Electrical units hang in a box at the back of a site machine, just behind its steered wheels. The box needs a bottom that keeps spray out and takes the charging inlet.

Sizes are from the box's mounting face, rearward, and from the machine's middle.

- The wall's sheet ends 3 mm behind the mounting face. Its side flanges, 484 over their outsides, stand on the bottom.
- The top surface rises rearward at 13 degrees.
- A removable cover surrounds it: 485.2 wide inside, back face at 193, inner corner radius 8.
- Inlet: 32 mm body, 44 mm flange, two M3 screws 52 apart. It plugs in from below, and is sealed to IP67 by a gasket and a sprung cap.
- Running straight, the wheels throw water up to 137 mm either side of the middle; steered, they throw it further out.
- Condensation must get out.
- 150 a year.

Nothing heavy stands on this sheet, so 3 mm S235 is enough. That thickness also gives six turns of thread for the inlet's M3 screws, which saves loose nuts inside the box. It is laser-cut flat, then tapped in a jig and powder coated with the box, with the M3 threads plugged against the powder.

The outline is 484 wide, flush with the wall's flanges, and 193 long on the slope. That leaves 0.6 mm to the cover at each side and about 0.8 at the back. The rear corners have a radius of 10, so they clear the cover's bends.

The inlet's hole is 32.5 mm, centred 160 from the middle. Its flange then starts at 138, just outside the spray of wheels that run straight. About 7 degrees of steering bring the inlet's middle in line with a wheel, so it does get wet, and its gasket and shut cap must keep the water out. Because the floor rises rearward, water runs to the front edge. A 4 mm drain sits in each front corner, 220 from the middle. Its centre is 5 mm up the slope from the front edge, so only 0.7 mm of water stays along that edge; at 11 mm, a puddle 2 mm deep would stay. The seam between that edge and the wall is welded from below, which keeps its bead out of the drains.

The part in build123d (millimetres):

```python
"""Box floor. Closed against the wheels' spray, but for the charger's mains inlet and a drain in each low corner.
Drawn flat, top side up: x runs to the machine's left, y up the slope from a line 6 behind the mounting face."""

import math
from build123d import *

SHEET = 3
BULKHEAD_Y = 1020
BULKHEAD_T = 20
BACK_Y = BULKHEAD_Y + BULKHEAD_T
BOX_END = 1235
BOX_BOTTOM = 270
BOX_SLOPE = 13
BOX_HALF = 242
COVER_T, COVER_R = 2, 8
INLET_AT, INLET_CUT, INLET_HOLES, INLET_T = (160, 130), 32.5, [(0, -26), (0, 26)], 3   # in the box's floor, beside the tyre's track
DRAIN_D, DRAINS = 4, [(-220, 2), (220, 2)]   # 5 from the front edge, so that only 0.7 of water stays there


def on(places, points, z=0):
    return [place * Pos(x, y, z) for place in places for x, y in points]


BOX_FLOOR = Pos(0, BACK_Y + 2 * SHEET, BOX_BOTTOM) * Rot(BOX_SLOPE, 0, 0) * Pos(0, 0, -SHEET)
INLET = BOX_FLOOR * Pos(*INLET_AT) * Rot(180, 0, 0)
INLET_SCREWS = {"inlet": on([INLET], INLET_HOLES, INLET_T)}


def outline(*corners):
    """A polygon; a third number rounds that corner."""
    with BuildSketch() as sketch:
        area = sum(a[0] * b[1] - b[0] * a[1] for a, b in zip(corners, corners[1:] + corners[:1]))
        Polygon(*[c[:2] for c in corners[::1 if area > 0 else -1]], align=None)
        for x, y, *radius in corners:
            if radius and radius[0]:
                fillet(sketch.vertices().sort_by_distance((x, y, 0))[0], radius[0])
    return sketch.sketch


def mirrored(*half):
    """A polygon from its corners on the side of +x."""
    return outline(*half, *[(-c[0], *c[1:]) for c in reversed(half)])


def bores(diameter, points):
    """Circles to extrude through a plate."""
    with BuildSketch() as sketch:
        with Locations(*points):
            Circle(diameter / 2)
    return sketch.sketch


def plate(shape, thick, *holes):
    """A laser-cut plate; each of `holes` is (diameter, points) or a sketch."""
    with BuildPart() as part:
        extrude(shape, amount=thick)
        for hole in holes:
            extrude(bores(*hole) if isinstance(hole, tuple) else hole, amount=thick, mode=Mode.SUBTRACT)
    return part.part


def flat_points(places, base=Location()):
    return [tuple((base.inverse() * place).position)[:2] for place in places]


long = (BOX_END - COVER_T - 0.5 - BACK_Y - 2 * SHEET) / math.cos(math.radians(BOX_SLOPE)) - 1

result = plate(mirrored((BOX_HALF, -SHEET), (BOX_HALF, long, COVER_R + 2)), SHEET, (DRAIN_D, DRAINS), (INLET_CUT, [INLET_AT]), (3, flat_points(INLET_SCREWS["inlet"], BOX_FLOOR)))
```
